The front cover of a clean bench swings up for service. When shut, two screws in its lower flange bolt it, each with its tip in a catch on a front post. This is the catch.

- Datum: the hollow-side face of the post's inner wall, level with the cover's lower face.
- The wall is 1.2 mm steel and ends 2 mm below the datum. Its flat is 26 mm wide, from 15.7 to 41.8 mm ahead of the cabinet body.
- The M4 screw points up, 18 mm from the datum towards the bench's middle and 28 mm ahead of the body. Its tip is 12 mm up when tight and 4.3 mm up when slackened.
- The screw's nut reaches 3.2 mm up. Nut and slack tip must pass forwards under the catch, rising less than 1 mm on the way.
- A person may pull the bolted cover forwards with 100 N, all on one catch.
- Post and catch are coated together.
- Two per bench, 800 a year.

The screw already has its thread in the cover, so the catch needs only a hole that its tip can enter. A small angle of 2 mm DC01, laser-cut and folded once, is welded to the post and powder-coated with it.

One leg hangs 25 mm down inside the post and overlaps its wall by 16 mm for the weld. At 22 mm wide it sits on the wall's flat, clear of both bends.

The other leg reaches 30 mm over the wall towards the middle. Its underside is 7 mm above the cover's lower face. The tight screw stands 3 mm proud of it; the slackened tip passes below with about 2 mm to spare.

The slot is 10 × 6 mm. Its length gives the screw 3 mm either way across the bench, for welding errors. Fore and aft there is only 1 mm either way, so the cover cannot rattle far. A 100 N pull presses on the slot's edge with 100 / (4 × 2) = 12.5 MPa.

The same pull twists the hanging leg where it stands free above the wall, and this sets the sheet's thickness. DC01 may yield in shear at 0.58 × 140 = 81 MPa. In 1.2 mm sheet, like the post's, the leg's middle would be 18.6 mm from the screw and the shear 3 × 100 × 18.6 / (22 × 1.2²) = 176 MPa, so the catch could bend. In 2 mm sheet the distance is 19 mm and the shear 3 × 100 × 19 / (22 × 2²) = 65 MPa, which it bears.

CAD program (FreeCAD, mm):

```python
"""Cover tab.

The origin is 7 mm above the datum, at the underside of the slotted leg, and 28 mm ahead of the body.
x points away from the bench's middle, y to the rear, z up.
"""

import math

import FreeCAD as App
import Part
from FreeCAD import Vector

T = 2                                      # 1.2 could yield when the bolted cover is pulled
LIP = 25
BEND_R = 2                                 # inside radius of the bends


def bend(radius):
    """The bend's quarter circle, from the flat to the lip."""
    mid = radius * math.sqrt(0.5) - BEND_R
    return Part.Arc(
        Vector(-BEND_R, -11, radius - BEND_R),
        Vector(mid, -11, mid),
        Vector(radius - BEND_R, -11, -BEND_R),
    ).toShape()


def line(start, end):
    return Part.LineSegment(Vector(start[0], -11, start[1]), Vector(end[0], -11, end[1])).toShape()


profile = Part.Wire([
    line((-30, 0), (-BEND_R, 0)),
    bend(BEND_R),
    line((0, -BEND_R), (0, -LIP)),
    line((0, -LIP), (T, -LIP)),
    line((T, -LIP), (T, -BEND_R)),
    bend(BEND_R + T),
    line((-BEND_R, T), (-30, T)),
    line((-30, T), (-30, 0)),
])
tab = Part.Face(profile).extrude(Vector(0, 22, 0))
tab = tab.cut(Part.makeBox(10, 6, 8, Vector(-18 - 5, -3, -4)))      # the cover screw's tip bolts into it

result = tab
Part.show(result)
```
